The upper arm turns in a fork. On the right a gear carries it; on the left this part must carry its second bearing and let the cables through. The datum is the outer face of the left cheek, with inward counted as depth.

- Cheek: 6 mm thick, with a 54 mm bore and four M4 threads on a 64 mm circle at 45°. On one side, midway between two threads, a boss rises from the face with its edge 33 mm from the axis.
- Bearing: 50 × 65 × 7 mm, pressed into the arm, its near face 7.5 mm deep. The inner ring stands still and must slide. A wave washer, 50 × 53 mm, pushes on it and needs a gap of 2 mm nominal.
- Cables: a bundle of 14 mm, which bends and twists as it passes and wants as wide a way as strength allows.
- Radial load: 1.3 kN at worst.

Bearing and bore in line within 0.02 mm. Yearly need: 1,500.

It becomes a flanged tube, turned from 6061-T6 with pilot and journal cut in one chucking to keep them in line.

The journal is 49.98 mm, so the standing ring slides, and reaches 14.5 mm deep, to the bearing's far face. The 53.98 mm pilot fills the cheek's bore and stops at 5.5 mm. Its step backs the wave washer and leaves the 2 mm gap.

The bore is 44 mm right through, with 1.5 mm chamfers at both mouths for the cables. That leaves a 3 mm wall at the journal, which is ample: 1.3 kN acting 5.5 mm from the journal's root gives 7.2 N m, and on this ring section only 1.5 MPa.

The flange is 74 mm across and 3 thick, with four 4.5 mm holes. A full circle would reach 37 mm and run into the boss at 33, so one side is milled flat at 29 mm.

The part in CadQuery (millimetres):

```python
"""J2 stub. z = 0 is the outer face of the cheek and z points outward, so depths are negative; the boss lies toward +x."""

import cadquery as cq

LEAD_IN = 0.5
SLIP = 0.02
CLEARANCE = {3: 3.4, 4: 4.5, 5: 5.5, 8: 9}
LINK_X = 48.5
FLOOR_X = 56
B6810_BORE = 50
B6810_WIDTH = 7
STUB_FLANGE = 3
STUB_WALL = 3
STUB_LAND = 2
END_PLAY = 2

# Pilot, bolt circle, flange and screw of a hollow stub.
screw = 4
pilot = B6810_BORE + screw
circle = pilot + 3 * screw - 2
flange = pilot + 7 * screw - 8
land = pilot / 2 + STUB_LAND  # how far the flat of a stub's flange lies from the axis

shoulder = LINK_X - FLOOR_X
tip = shoulder - B6810_WIDTH
step = shoulder + END_PLAY
mouth = 1.5

journal_r = (B6810_BORE - SLIP) / 2
pilot_r = (pilot - SLIP) / 2
flange_r = flange / 2
bore_r = B6810_BORE / 2 - STUB_WALL

# A half section (r, z), each edge that stands out chamfered.
profile = [
    (journal_r - LEAD_IN, tip),
    (journal_r, tip + LEAD_IN),
    (journal_r, step),
    (pilot_r - LEAD_IN, step),
    (pilot_r, step + LEAD_IN),
    (pilot_r, 0),
    (flange_r - LEAD_IN, 0),
    (flange_r, LEAD_IN),
    (flange_r, STUB_FLANGE - LEAD_IN),
    (flange_r - LEAD_IN, STUB_FLANGE),
    (bore_r + mouth, STUB_FLANGE),
    (bore_r, STUB_FLANGE - mouth),
    (bore_r, tip + mouth),
    (bore_r + mouth, tip),
]

# flat
flat = (
    cq.Workplane("XY")
    .box(18, 2 * flange_r, STUB_FLANGE + 1, centered=(False, True, False))
    .translate((land, 0, -0.3))
)

result = (
    cq.Workplane("XZ")
    .polyline(profile)
    .close()
    .revolve(360, (0, 0, 0), (0, 1, 0))
    # stub screws
    .faces(">Z")
    .workplane(origin=(0, 0, STUB_FLANGE))
    .polarArray(circle / 2, 45, 360, 4)
    .hole(CLEARANCE[screw], STUB_FLANGE)
    .cut(flat)
)
```
